Each circuit board of a warehouse robot lies in a shut plastic tub, and this gasket keeps dust and splashes out under its lid. The lid is a 2 mm aluminium sheet of 140 x 120 mm with 12 mm corners, and it is held by four M3 screws or studs at 55 and 45 mm from its centre lines, on spacers that keep it 2 mm above the tub's rim. The rim has the lid's outline and an opening of 124.4 x 104.4 mm, and on one long-axis end it is interrupted for 80 mm by a connector's flange at the same height, with a soft seal at each side of it; lids are opened for repairs, and 3,000 gaskets are needed a year.

The gap is fixed at 2 mm by the spacers, but the face below isn't one piece: rim, seal and connector flange can differ slightly in height. A soft closed frame has to follow those steps without bowing a thin lid that is held at only four points.

I use soft EPDM foam, 3 mm thick when free. The lid squeezes it by a third, to 2 mm. The frame is 8 mm wide, which covers the 7.8 mm rim almost exactly and gives the longest path for water. Its outline follows the lid, with 12 mm corners outside and 4 mm inside.

The screws or studs stand inside the 124 x 104 mm window, so the gasket needs no holes.

It is cut in one stroke from adhesive-backed sheet on a steel-rule die. Without a joint there is no place to leak at a corner. Bonded to the lid, it comes away with it when the tub is opened.

The part in build123d (millimetres):

```python
"""Tub gasket. Soft EPDM foam, drawn at its free thickness. It runs over the tub's rim and the header's flange."""

from build123d import *

BOARD = (120, 100)
TUB_RIM = 10
LID_CORNER = 12
GASKET_W = 8
GASKET_T = 3
LID = (BOARD[0] + 2 * TUB_RIM, BOARD[1] + 2 * TUB_RIM)

with BuildPart() as gasket:
    with BuildSketch():
        RectangleRounded(*LID, LID_CORNER)
        RectangleRounded(*(side - 2 * GASKET_W for side in LID), LID_CORNER - GASKET_W, mode=Mode.SUBTRACT)
    extrude(amount=GASKET_T)

result = gasket.part
```
